To balance the blade arm of a hand-lever shear, two steel slabs of 32 kg each hang behind its pivot, and this part joins them to the arm. All places are from the pivot axis with the arm open: the arm's top has a flat falling 15° toward the pivot, from 316 mm in front and 70 mm up to at least 95 mm in front and 10 mm up, with two M12 threads 35 and 110 mm from its front end, and behind it rises a hub of 65 mm radius. The slabs clamp on both sides with two M16 screws 105 mm apart, centred 721 mm behind and 177 mm up on a line falling 14° to the rear, and must shift 25 mm either way for balancing; slabs and bar are hoisted on together by an M10 eye, 200 sets a year.

The load is steady and modest, so plain S235 plate does, 25 mm thick, cut to outline and milled. The two slabs bend the bar with 64 kg × 9.81 × 0.73 m = 458 N m. On a section about 72 mm deep that is only 21 MPa.

- From its foot the bar rises steeply and then turns back, passing 16 mm clear of the hub.
- The foot is about 229 mm long and runs on well behind both screws. The slabs tip it about its heel, so this length keeps the pull on the front screw near 2 kN.
- The screw heads sit in 20 mm counterbores, 58 mm above the sole.
- One slot, 18 mm wide and 173 mm long, takes both M16 screws and gives the 25 mm of shift each way. That trims the balance by about 15 N m.
- The pad for the eye stands 5 mm above the slabs, so the eye's collar seats freely.

CAD program (build123d, mm):

```python
"""Weight bar. Origin: the pivot's axis, on its face toward the table."""

import math
from build123d import *

PITCH = {5: 0.8, 6: 1, 8: 1.25, 10: 1.5, 12: 1.75, 16: 2, 20: 2.5}  # ISO 261 coarse
CLEARANCE = {6: 6.6, 8: 9, 10: 11, 12: 13.5, 16: 17.5}  # ISO 273 medium
COUNTERBORE = {8: 15, 12: 20}  # DIN 974
LIFTING_THREAD = (10, 20)  # for a DIN 580 eye bolt: diameter, depth
EDGE_R, EDGE_CENTRE = 4800, (1020, 4555)  # the upper edge's arc, from the pivot, with the arm open
TIP_SLOPE = 29
ARM_H = 120
BAR_T, BAR_FOOT, BAR_FOOT_H = 25, (1040, 1275), 80  # the foot stands between these stations of the edge
BAR_INSTEP = 150
BAR_KNEE = ((-50, 196), (-5, 128))  # its upper and lower corner
BAR_BOLTS, BAR_BOLT_SEAT = (35, 110), 58
WEIGHT_AT = (570, 305)
WEIGHT_TILT = 14
WEIGHT_BOLTS, WEIGHT_BOLT_DOWN, WEIGHT_SHIFT = (125, 230), 88, 25
EYE_AT, EYE_PAD = (70, -5), 44
BAR_TAIL = ((40, 34), (EYE_AT[0] - EYE_PAD / 2, EYE_AT[1]), (EYE_AT[0] + EYE_PAD / 2, EYE_AT[1]), (110, 50), (290, 50), (290, 125), (4, 125))  # between the slabs
X = Vector(1, 0, 0)
UP = (Align.CENTER, Align.CENTER, Align.MIN)


def way(angle):
    """The direction in the plane of the cut that lies so far from +y toward +z."""
    return Vector(0, math.cos(math.radians(angle)), math.sin(math.radians(angle)))


def yz(*points):
    return [(p.Y, p.Z) for p in points]


def toward(at, z_way, x_way=None):
    return Plane(origin=at, x_dir=x_way, z_dir=z_way).location


def edge_slope(station):
    return TIP_SLOPE - math.degrees(station / EDGE_R)


def edge_point(station, rise=0):
    """From the pivot: the place so far along the upper edge from its tip, and so far above it."""
    return Vector(0, *EDGE_CENTRE) - way(90 - edge_slope(station)) * (EDGE_R - rise)


def weight_point(back, down):
    return Vector(0, *WEIGHT_AT) + way(-WEIGHT_TILT) * back + way(-WEIGHT_TILT - 90) * down


FOOT_TOE, FOOT_HEEL = (edge_point(station, ARM_H) for station in BAR_FOOT)
FOOT_SLOPE = edge_slope(sum(BAR_FOOT) / 2)
FOOT_WAY, FOOT_UP = way(-FOOT_SLOPE), way(90 - FOOT_SLOPE)
WEIGHT_UP = way(90 - WEIGHT_TILT)


def hole(at, along, d, depth):
    with Locations(toward(at, along)):
        Cylinder(d / 2, depth, align=UP, mode=Mode.SUBTRACT)


def blind_hole(at, along, d, depth):
    """A hole that ends in the point of a 118 degree drill."""
    hole(at, along, d, depth)
    with Locations(toward(Vector(at) + along * depth, along)):
        Cone(d / 2, 0, 0.3 * d, align=UP, mode=Mode.SUBTRACT)


def tap_drill(m):
    return round(m - PITCH[m], 1)


def tapped(at, along, m, depth):
    """A blind thread, drilled three pitches deeper."""
    blind_hole(at, along, tap_drill(m), depth + 3 * PITCH[m])
    hole(at, along, m, depth)


instep = FOOT_TOE + FOOT_UP * BAR_FOOT_H
tail = [weight_point(*corner) for corner in BAR_TAIL]
with BuildPart() as part:
    with BuildSketch(Plane.YZ) as side:
        with BuildLine():
            Polyline(*yz(FOOT_HEEL, FOOT_TOE, instep, instep + FOOT_WAY * BAR_INSTEP), BAR_KNEE[0], *yz(*tail), BAR_KNEE[1], close=True)
        make_face()
        fillet(side.vertices().sort_by(Axis.Y)[2:], 10)
        with Locations(*yz(weight_point(sum(WEIGHT_BOLTS) / 2, WEIGHT_BOLT_DOWN))):
            SlotCenterToCenter(WEIGHT_BOLTS[1] - WEIGHT_BOLTS[0] + 2 * WEIGHT_SHIFT, 18, rotation=-WEIGHT_TILT, mode=Mode.SUBTRACT)
    extrude(amount=BAR_T, dir=X)
    for along in BAR_BOLTS:
        at = FOOT_TOE + FOOT_WAY * along + X * BAR_T / 2
        hole(at, FOOT_UP, CLEARANCE[12], BAR_FOOT_H)
        hole(at + FOOT_UP * BAR_BOLT_SEAT, FOOT_UP, COUNTERBORE[12], BAR_FOOT_H - BAR_BOLT_SEAT + 1)
    tapped(weight_point(*EYE_AT) + X * BAR_T / 2, -WEIGHT_UP, *LIFTING_THREAD)

result = part.part
```
